We need 200,000 covers a year to close the gear room of a 2 g RC servo, steady its output and mount it by 1.4 mm screws at x -13.8 and 5.8, measured from the output axis and the 16.2×8.2 mm rim (0.8 mm corners, centre x -4), where the case has 0.4 mm spigots 6.98 mm wide. Wheels turn at x 0 (6.8 mm to z 1.9, 6.5 mm from z 3.35 to 5.35) and x -4.2 (6.7 mm to z 3.1), then a 2.8 mm pinion to z 5.9 on a 0.6 mm pin ending at z 6.75 ± 0.1. The output's 4.05 mm neck bears 7 N as 2.5 N pulls at z 9.4, and its two 20° lugs, at 0° and 180°, radius 2.65 mm, z 5.35 to 5.9, must stop at ±70° under 15 mN·m; 0.9 mm screws come down at (3.15, ±3.15) and up 2.4 mm at (-11.15, 3.15), in dust and damp.

A 6.8 mm wheel in an 8.2 mm body leaves 0.7 mm a side for wall and clearance. That calls for 0.6 mm walls, and PA6 fills them in an injection mould. The tool parts at the underside of the ears, and the outer walls have 0.5° of draft.

The roof is low over the motor end and rises as a two-lobed tower over the last wheel and pinion. The neck runs in a 4.10 mm bore, fully round over 0.7 mm, so the cover takes the side load without a bought bearing. Two 20° blocks hang at ±90° and meet the lugs after 70° of travel. A blind seat under a small oblong boss holds the pin's end, with 0.15 mm spare above it for a long pin.

The ears are 0.6 mm thick. The push rod's moment, 2.5 × 9.4 N·mm over 19.6 mm, puts 1.2 N on each, about 4 MPa at the root. Their 1.8 mm holes leave room for swelling.

The model, in build123d:

```python
"""Top cover. The origin lies on the output axis, 10.3 mm below the rim, so z here is the brief's z plus 10.3."""

import functools
from build123d import *

LENGTH, WIDTH, CORNER_R = 16.2, 8.2, 0.8
LEAD_END = WIDTH / 2
MOTOR_END = LEAD_END - LENGTH
MIDDLE = LEAD_END - LENGTH / 2
UPPER_SEAM = 10.3
ROOF = 14.4
TOWER_TOP = 16.9
DRAFT = 0.5
EDGE_R = 0.15
BLEND_R = 0.1
WALL = 0.6
INSIDE = WIDTH / 2 - WALL
FIT, SLIP = 0.03, 0.02  # the upper rooms step in by twice FIT; both also serve as margins for picking corners and edges
SNUG = 0.01  # on the diameter in the gear pin's seat
CLEAR = 0.15  # the gap between faces that must not meet
EAR_SPAN, EAR_ROOT_SPAN, EAR_T, EAR_PITCH, EAR_HOLE, EAR_ROOT_R = 23.0, 19.4, 0.6, 19.6, 1.8, 0.2
BEVEL_L, BEVEL_H = 1.2, 1.0
TOWER_R, LOBE_R, WAIST_R = 4.25, 2.3, 0.8
BOSS_L, BOSS_W, BOSS_H = 2.8, 1.75, 0.7
RING_D, RING_H = 5.6, 0.1
GATE_X, GATE_D, GATE_FLOOR_D, GATE_DEPTH, BOWL_R, NUB_D, NUB_H = -8.9, 2.2, 1.1, 0.45, 1.2, 0.5, 0.15
INNER_R = 0.3
MOUTH = 0.15
BEVEL_WALL = 0.8
SCREW_IN = 0.95
RECESS_R = 1.1
RECESS_DEPTH = 0.7
BOTTOM_SCREW_L = 12
CLEARANCE_D, PILOT_D, PILOT_SPARE, SCREW_BOSS_R = 1.05, 0.7, 0.5, 1.1
SCREW_Y = WIDTH / 2 - SCREW_IN
TOP_SCREWS = [(LEAD_END - SCREW_IN, -SCREW_Y), (LEAD_END - SCREW_IN, SCREW_Y)]
BOTTOM_SCREW = (MOTOR_END + SCREW_IN, SCREW_Y)
TOP_SCREW_SEAT = TOWER_TOP - RECESS_DEPTH
PIN_X = -4.2
PIN_D = 0.6
PIN_L = 8
PIN_FOOT = 9.05
JOURNAL_PLAY = 0.05
END_PLAY, SECOND_END_PLAY = 0.1, 0.15  # over the gears on the pin and over the output's lugs; over the second gear
FACE = 0.8
LAST_FACE = 2.0
PINION_FACE = 1.1
STAGE = FACE + 2 * END_PLAY  # from wheel to wheel
FIRST_Z = UPPER_SEAM + END_PLAY  # the undersides of the stack follow from here
SECOND_Z = FIRST_Z + STAGE
WASHER_Z = SECOND_Z + FACE + PINION_FACE
WASHER_T = 0.2
OUTPUT_Z = WASHER_Z + WASHER_T + SECOND_END_PLAY
STOP_Z, TOWER_UNDER = OUTPUT_Z + LAST_FACE + END_PLAY, TOWER_TOP - WALL  # the stops hang between these
NECK_D = 4.05
TRAVEL, LUG_ANGLE, LUG_R = 70, 20, 2.65  # end stops either side of neutral
STANDING = (Align.CENTER, Align.CENTER, Align.MIN)
HANGING = (Align.CENTER, Align.CENTER, Align.MAX)


def level(z):
    return Plane.XY.offset(z)


def edges_at(shape, z):
    return shape.edges().filter_by(lambda e: abs(e.bounding_box().min.Z - z) < 1e-3 and e.bounding_box().size.Z < 1e-3)


def drafted(sketch, height, angle=DRAFT):
    """Prisms on a level sketch that narrow away from it; a negative height hangs down."""
    way, prisms = Vector(0, 0, height).normalized(), []
    for face in sketch.faces():
        with BuildPart() as prism:
            extrude(face, abs(height), dir=way)
            sides = prism.faces().filter_by(lambda f: abs(f.normal_at().Z) < 0.5)
            draft(sides, Plane(face.center(), z_dir=way), angle)
        prisms.append(prism.part)
    return prisms


def blend(prism, z, radius):
    """The fillet round a prism where it rises from a level face; it runs out at the rounded edges of the case."""
    with BuildPart() as cove:
        with Locations((MIDDLE, 0, z)):
            Box(2 * EAR_SPAN, 2 * WIDTH, radius, align=HANGING)
        add(prism)
        fillet(edges_at(cove, z).filter_by(lambda e: abs(e.center().Y) < WIDTH - 1 and abs(e.center().X - MIDDLE) < EAR_SPAN - 1), radius)
        with Locations((MIDDLE, 0, z)):
            Box(EAR_SPAN, WIDTH - 3 * EDGE_R, 2 * radius, align=STANDING, mode=Mode.INTERSECT)
    return cove.part


def case_outline(z):
    with BuildSketch(level(z)) as outline:
        with Locations((MIDDLE, 0)):
            RectangleRounded(LENGTH, WIDTH, CORNER_R)
    return outline.sketch


def tower_outline():
    with BuildSketch(level(UPPER_SEAM)) as tower:
        Circle(TOWER_R)
        with Locations((PIN_X, 0)):
            Circle(LOBE_R)
        Rectangle(LEAD_END + 1, 2 * TOWER_R, align=(Align.MIN, Align.CENTER))
        add(case_outline(0), mode=Mode.INTERSECT)
        fillet(tower.vertices().filter_by(lambda v: PIN_X < v.X < 0), WAIST_R)
    return tower.sketch


def ear_outline():
    with BuildSketch(level(UPPER_SEAM)) as ears:
        with BuildLine():
            ends = [ThreePointArc((MIDDLE + way * EAR_ROOT_SPAN / 2, -WIDTH / 2), (MIDDLE + way * EAR_SPAN / 2, 0),
                                  (MIDDLE + way * EAR_ROOT_SPAN / 2, WIDTH / 2)) for way in (-1, 1)]
            Line(ends[0] @ 0, ends[1] @ 0)
            Line(ends[0] @ 1, ends[1] @ 1)
        make_face()
    return ears.sketch


def corners(screws, radius, z=0):
    """The corners of the case that lie within a radius of these screws, carried out past the walls."""
    with BuildSketch(level(z)) as patches:
        for x, y in screws:
            with Locations((x + (1 if x > MIDDLE else -1), y + (1 if y > 0 else -1))):
                RectangleRounded(2 * radius + 2, 2 * radius + 2, radius)
    return patches.sketch


def gear_room_outline(z, inset=0):
    """The inside of the top cover: round about the output, with one screw boss at the motor end."""
    half = INSIDE - inset
    with BuildSketch(level(z)) as room:
        Rectangle(-MOTOR_END - WALL - inset, 2 * half, align=(Align.MAX, Align.CENTER))
        Circle(half)
        add(corners([BOTTOM_SCREW], SCREW_BOSS_R + inset), mode=Mode.SUBTRACT)
        fillet(room.vertices().filter_by(lambda v: v.X < PIN_X and (abs(v.Y) > half - FIT or v.X < MOTOR_END + WALL + inset + FIT)), INNER_R - inset)
    return room.sketch


def sectors(radius, half_angle, z):
    """Two opposite sectors about the x axis, outside the output's neck."""
    with BuildSketch(level(z)) as fans:
        for centre in (0, 180):
            with BuildLine():
                inner, outer = (CenterArc((0, 0), r, centre - half_angle, 2 * half_angle) for r in (NECK_D / 2 - CLEAR, radius))
                Line(inner @ 0, outer @ 0)
                Line(inner @ 1, outer @ 1)
            make_face()
    return fans.sketch


@functools.cache
def make_top_cover():
    with BuildPart() as cover:
        # Gear case, bevelled at the motor end, and its two-lobed tower
        box, turret = drafted(case_outline(UPPER_SEAM), ROOF - UPPER_SEAM), drafted(tower_outline(), TOWER_TOP - UPPER_SEAM)
        add(box)
        with BuildSketch(Plane.XZ):
            Polygon((MOTOR_END, ROOF - BEVEL_H), (MOTOR_END + BEVEL_L, ROOF), (MOTOR_END, ROOF), align=None)
        extrude(amount=WIDTH, both=True, mode=Mode.SUBTRACT)
        fillet(cover.edges().filter_by(lambda e: e.bounding_box().min.Z > ROOF - BEVEL_H - EDGE_R), EDGE_R)
        with BuildPart() as tower:
            add(turret)
            extrude(corners(TOP_SCREWS, RECESS_R, TOP_SCREW_SEAT), RECESS_DEPTH, mode=Mode.SUBTRACT)
            fillet(edges_at(tower, TOWER_TOP), EDGE_R)
        extrude(corners(TOP_SCREWS, RECESS_R, TOP_SCREW_SEAT), RECESS_DEPTH, mode=Mode.SUBTRACT)
        with BuildPart():
            add(blend(turret, ROOF, BLEND_R))
            split(bisect_by=Plane.YZ, keep=Keep.BOTTOM)

        # Mounting ears
        with BuildPart() as ears:
            add(drafted(ear_outline(), EAR_T))
            fillet(edges_at(ears, UPPER_SEAM + EAR_T), EDGE_R)
        add(blend(box, UPPER_SEAM + EAR_T, EAR_ROOT_R))
        with Locations((MIDDLE - EAR_PITCH / 2, 0, UPPER_SEAM), (MIDDLE + EAR_PITCH / 2, 0, UPPER_SEAM)):
            Cylinder(EAR_HOLE / 2, EAR_T, align=STANDING, mode=Mode.SUBTRACT)

        # Ring round the output, and the oblong boss over the gear pin
        with Locations((0, 0, TOWER_TOP)):
            Cylinder(RING_D / 2, RING_H, align=STANDING)
        boss_x = PIN_X - (BOSS_L - BOSS_W) / 2
        with BuildSketch(level(TOWER_TOP)):
            with Locations((boss_x, 0)):
                SlotOverall(BOSS_L, BOSS_W)
        extrude(amount=BOSS_H, taper=2 * DRAFT)
        fillet(edges_at(cover, TOWER_TOP + BOSS_H), EDGE_R)
        fillet(edges_at(cover, TOWER_TOP).filter_by(lambda e: abs(e.center().Y) < BOSS_W and -BOSS_L / 2 - SLIP < e.center().X - boss_x < BOSS_L / 2 + SLIP), BLEND_R)

        # Gear room, bevelled under the bevel, with the wall carried under the dimple
        with BuildPart(mode=Mode.SUBTRACT):
            add(drafted(gear_room_outline(UPPER_SEAM), ROOF - WALL - UPPER_SEAM))
            with BuildSketch(Plane.XZ):
                Polygon((MOTOR_END, ROOF - BEVEL_H - BEVEL_WALL), (MOTOR_END + BEVEL_L, ROOF - BEVEL_WALL),
                        (MOTOR_END + BEVEL_L + INNER_R, ROOF - WALL), (MOTOR_END, ROOF - WALL), align=None)
            extrude(amount=WIDTH, both=True, mode=Mode.SUBTRACT)
            with Locations((GATE_X, 0, ROOF - WALL)):
                Cone(GATE_FLOOR_D / 2 + INNER_R, GATE_D / 2 + EDGE_R, GATE_DEPTH, align=HANGING, mode=Mode.SUBTRACT)
        with Locations((0, 0, ROOF - WALL)):
            Cylinder(INSIDE - 2 * FIT, STOP_Z - ROOF + WALL, align=STANDING, mode=Mode.SUBTRACT)
        with Locations((PIN_X, 0, ROOF - WALL)):
            Cylinder(LOBE_R - WALL - 2 * FIT, TOWER_TOP - ROOF, align=STANDING, mode=Mode.SUBTRACT)
        # Tracks of the two lugs; the blocks left between them are the stops
        extrude(sectors(LUG_R + CLEAR, TRAVEL + LUG_ANGLE / 2, STOP_Z), TOWER_UNDER - STOP_Z, mode=Mode.SUBTRACT)
        # Journal of the output's neck, which takes the side load
        journal = (NECK_D + JOURNAL_PLAY) / 2
        with Locations((0, 0, STOP_Z)):
            Cylinder(journal, TOWER_TOP + RING_H - STOP_Z, align=STANDING, mode=Mode.SUBTRACT)
            Cone(journal + MOUTH, journal, MOUTH, align=STANDING, mode=Mode.SUBTRACT)
        # Blind seat that shuts the gear pin in
        with Locations((PIN_X, 0, TOWER_UNDER)):
            Cylinder((PIN_D + SNUG) / 2, PIN_FOOT + PIN_L + CLEAR - TOWER_UNDER, align=STANDING, mode=Mode.SUBTRACT)
            Cone(PIN_D / 2 + MOUTH, PIN_D / 2, MOUTH, align=STANDING, mode=Mode.SUBTRACT)

        # Dished dimple with a rounded rim and a nub, in the low roof
        with BuildSketch(Plane.XZ.shift_origin((GATE_X, 0, ROOF))):
            with BuildLine():
                bowl = RadiusArc((GATE_D / 2, 0), (GATE_FLOOR_D / 2, -GATE_DEPTH), BOWL_R)
                Polyline(bowl @ 1, (0, -GATE_DEPTH), (0, 0), bowl @ 0)
            make_face()
        revolve(axis=Axis((GATE_X, 0, 0), (0, 0, 1)), mode=Mode.SUBTRACT)
        fillet(edges_at(cover, ROOF).filter_by(GeomType.CIRCLE).filter_by(lambda e: abs(e.arc_center.X - GATE_X) < SLIP), EDGE_R)
        with Locations((GATE_X, 0, ROOF - GATE_DEPTH)):
            Cone(NUB_D / 2 + NUB_H / 2, NUB_D / 2, NUB_H, align=STANDING)

        with Locations([(x, y, UPPER_SEAM) for x, y in TOP_SCREWS]):
            Cylinder(CLEARANCE_D / 2, TOP_SCREW_SEAT - UPPER_SEAM, align=STANDING, mode=Mode.SUBTRACT)
        with Locations((*BOTTOM_SCREW, UPPER_SEAM)):
            Cylinder(PILOT_D / 2, RECESS_DEPTH + BOTTOM_SCREW_L + PILOT_SPARE - UPPER_SEAM, align=STANDING, mode=Mode.SUBTRACT)
            Cone(CLEARANCE_D / 2, PILOT_D / 2, MOUTH, align=STANDING, mode=Mode.SUBTRACT)
    return cover.part


result = make_top_cover()
```
